Two of these side plates, inner faces 42 mm apart, hold both cameras in a racing drone's nose. Places are (y, z) in mm: y from the rotor pattern's centre, negative toward the nose, z above the floor. Each stands in a slot 10.6 x 2.2 mm at y = -47.5 in a plate from z = 27 to 30, and in one 6.1 x 2.2 mm at y = -39.25 in a plate from z = 50 to 52. A camera cradle has a key 14 x 4 mm, 1.6 mm high, centred at (-73.1, 43) and rising 36 degrees toward the nose. The pilot's camera pivots on an M2 screw at (-57.1, 72.7) and locks by another 7 mm nearer the camera's top, which must stop it at 30 and 45 degrees up. A 7 mm bar, with a flat 2.5 mm above its axis, crosses at (-48.5, 66); it takes the nose skin's screws in its ends and must not turn as they are driven. The inside of the nose skin rises at 54 degrees from (-104.3, 35), and the crown is at z = 90. The cameras load the pair with 6 N; 1,200 a year.

With 3 N on each plate, stiffness and accurate holes matter more than strength. I rout it from 2 mm 6061-T6 and anodise it. The 2 mm thickness fits the slots and keeps the cradle's 1.6 mm key below the outer face.

Tabs 9 mm and 4.5 mm long end flush with the plates they stand in. A 1.8 mm hole is drilled at both root corners of each tab, because a cutter's radius there would hold the plates off their seats.

The lock screw runs in a 2.2 mm arc slot on a 7 mm radius. Its length allows for the 2 mm screw's play, so the ends stop the camera at 30 and 45 degrees. The cradle's key has 0.1 mm of play in its slot. The bar's hole is D-shaped, with its flat at 2.6 mm, so the bar can't turn. A window in the middle saves weight. Both sides use the same piece.

CAD program (CadQuery, mm):

```python
"""Cheek."""

from math import cos, degrees, radians, sin, sqrt
import cadquery as cq

BOTTOM_Z = 27
BOTTOM_T = 3
ARM_T = 5
TOP_T = 2
POST_L = 20
ARM_Z = BOTTOM_Z + BOTTOM_T
SPLIT = ARM_Z + ARM_T  # the level that the nose skin rises from
TOP_Z = ARM_Z + POST_L
M2_CLEAR = 2.2
NOSE_Y = -105.5
NOSE_SLOPE = 54
NOSE = cq.Location((0, NOSE_Y, SPLIT), (1, 0, 0), NOSE_SLOPE)  # y runs up the nose skin's outer face, z out of it
FLANK_SCREW = (-48.5, 66)
PLATE_R = 3
CHEEK_T = 2
TAB_PLAY = 0.2
RELIEF_D = 1.8
FOOT_TAB, HEAD_TAB = (-52, -43), (-41.5, -37)
CHEEK_OUTLINE = ((-38, ARM_Z), (-38, 42), (-34, 46), (-34, TOP_Z), (-45.5, TOP_Z), (-45.5, 56), (-41, 62), (-41, 72), (-50, 86), (-63, 86), (-98, 38), (-92, ARM_Z))
CHEEK_WINDOW = ((-43, 35), (-43, 45), (-63, 61), (-71, 54), (-58, 35))
BRIDGE_D = 7
BRIDGE_FLAT = 2.5
CUBE_DEEP = 36
CUBE_AT = (25.5, 2.5)
CRADLE_WALL = 2
KEY_W = 4
KEY_L = 14
KEY_AT = 19
EYE_AT = (59, 17)
EYE_LOCK = 7
EYE_TILT = (-6, 9)


def in_cheek(up, behind):
    """A place in the nose as (y, z)."""
    return (NOSE * cq.Location((0, up, -behind))).toTuple()[0][1:]


EYE_PIVOT = in_cheek(*EYE_AT)
HEAD = [(HEAD_TAB[1], TOP_Z), (HEAD_TAB[1], TOP_Z + TOP_T), (HEAD_TAB[0], TOP_Z + TOP_T), (HEAD_TAB[0], TOP_Z)]
FOOT = [(FOOT_TAB[0], ARM_Z), (FOOT_TAB[0], BOTTOM_Z), (FOOT_TAB[1], BOTTOM_Z), (FOOT_TAB[1], ARM_Z)]
RELIEFS = (HEAD[0], HEAD[3], FOOT[0], FOOT[3])  # drilled, so that the plates seat in the tabs' corners
CHEEK_HOLES = (([EYE_PIVOT], M2_CLEAR), (RELIEFS, RELIEF_D))


def round_corners(plate, corners, r):
    """Round the plate's upright edges at these corners."""
    return (
        plate.edges("|Z")
        .filter(lambda e: (round(e.Center().x, 3), round(e.Center().y, 3)) in corners)
        .fillet(r)
    )


def d_hole(d, flat_at, corner_r):
    """A cutter for a round hole with a flat toward +y, which is up in the aircraft."""
    half = sqrt((d / 2) ** 2 - flat_at**2)
    return (
        cq.Workplane("XY")
        .moveTo(half, flat_at)
        .threePointArc((0, -d / 2), (-half, flat_at))
        .close()
        .extrude(CHEEK_T)
        .edges("|Z")
        .fillet(corner_r)
    )


def arc_slot():
    """A cutter for the arc slot. Its ends stop the pilot's camera at 30 and 45 degrees."""
    play = degrees((M2_CLEAR - 2) / 2 / EYE_LOCK)
    start = NOSE_SLOPE - EYE_TILT[1] + play
    end = NOSE_SLOPE - EYE_TILT[0] - play
    middle = (start + end) / 2
    inner, outer = EYE_LOCK - M2_CLEAR / 2, EYE_LOCK + M2_CLEAR / 2

    def at(r, angle):
        return (EYE_PIVOT[0] + r * cos(radians(angle)), EYE_PIVOT[1] + r * sin(radians(angle)))

    return (
        cq.Workplane("XY")
        .moveTo(*at(inner, start))
        .threePointArc(at(inner, middle), at(inner, end))
        .tangentArcPoint(at(outer, end), relative=False)
        .threePointArc(at(outer, middle), at(outer, start))
        .tangentArcPoint(at(inner, start), relative=False)
        .close()
        .extrude(CHEEK_T)
    )


# In (y, z)
back, rest = CHEEK_OUTLINE[:4], CHEEK_OUTLINE[4:]
cheek = cq.Workplane("XY").polyline([*back, *HEAD, *rest, *FOOT]).close().extrude(CHEEK_T)
cheek = round_corners(cheek, back[1:3] + rest[1:], PLATE_R)
cheek = round_corners(cheek, rest[:1], RELIEF_D / 2)

window = cq.Workplane("XY").polyline(CHEEK_WINDOW).close().extrude(CHEEK_T).edges("|Z").fillet(PLATE_R)
bridge_hole = d_hole(BRIDGE_D + TAB_PLAY, BRIDGE_FLAT + TAB_PLAY / 2, RELIEF_D / 2).translate((*FLANK_SCREW, 0))
key_slot = (
    cq.Workplane("XY")
    .pushPoints([in_cheek(CUBE_AT[0], CUBE_AT[1] + CUBE_DEEP + CRADLE_WALL - KEY_AT)])
    .slot2D(KEY_L + 0.1, KEY_W + 0.1, NOSE_SLOPE - 90)
    .extrude(CHEEK_T)
)
cheek = cheek.cut(arc_slot()).cut(key_slot).cut(window).cut(bridge_hole)

for places, d in CHEEK_HOLES:
    cheek = cheek.cut(cq.Workplane("XY").pushPoints(places).circle(d / 2).extrude(CHEEK_T))

result = cheek
```
